A plastic link is driven by a brass crank disc. This pin joins them and lets the link turn.

- Crank: 4 mm reamed hole, 8 mm deep. The pin stays in it for good.
- Link: 4 mm thick with a 4 mm reamed hole. It must run free, clear of the crank's face, with no more than 0.5 mm of end play, and come off for service.
- Room: a swinging arm passes 7.5 mm in front of the crank's face.
- Load across the pin: about 17 N at work, 400 N rarely, when someone leans on the machine.
- 25 turns a minute, without oil, indoors.
- 2,000 a year.

At 400 N the pin bends where it leaves the crank. The link's middle can lie 3.4 mm out, so the stress is 400 × 3.4 / 6.4 = 213 MPa. Mild steel would be near its yield; tempered 42CrMo4 yields near 900, and the pin can stay slim.

It is turned in one piece. The spigot is 4.02 mm across and 5 mm long, a press fit in the crank. A collar, 6 mm across and 1 mm thick, stops it at the right depth and holds the link off the crank's face.

The journal is 3.93 mm, which leaves 0.07 mm in the link's hole, and 4.4 mm long, for 0.4 mm of end play. A groove, 3.2 mm across and 0.65 mm wide, takes a standard DIN 6799 clip, so the link comes off without pressing the pin out. A 1 mm tip holds the clip in. The pin ends 7.05 mm from the crank, just clear of the arm.

CAD program (FreeCAD, mm):

```python
"""Crank pin."""

import FreeCAD as App
import Part
from FreeCAD import Vector

PIN_SPIGOT = 4.02
SPIGOT_L = 5
PIN_D = 3.93
PIN_COLLAR_D = 6
PIN_COLLAR = 1
PIN_L, GROOVE_D, GROOVE_W, PIN_TIP, PIN_CHAMFER = 4.4, 3.2, 0.65, 1, 0.3  # a DIN 6799 clip keeps the link on the crank pin


def stack(z, *steps):
    """Cylinders (diameter, length), one on the other up from z."""
    cylinders = []
    for d, length in steps:
        cylinders.append(Part.makeCylinder(d / 2, length, Vector(0, 0, z)))
        z += length
    return cylinders[0].multiFuse(cylinders[1:]).removeSplitter().Solids[0]


def edges_at(shape, z):
    return [e for e in shape.Edges if abs(e.CenterOfMass.z - z) < 1e-4]


def link_pin(lead, *journal):
    pin = stack(-SPIGOT_L, (PIN_SPIGOT, SPIGOT_L), (PIN_COLLAR_D, PIN_COLLAR), *journal)
    top = PIN_COLLAR + sum(length for d, length in journal)
    pin = pin.makeChamfer(PIN_CHAMFER, edges_at(pin, -SPIGOT_L))
    pin = pin.makeChamfer(lead, edges_at(pin, top))
    return pin


result = link_pin(PIN_CHAMFER, (PIN_D, PIN_L), (GROOVE_D, GROOVE_W), (PIN_D, PIN_TIP))
Part.show(result)
```
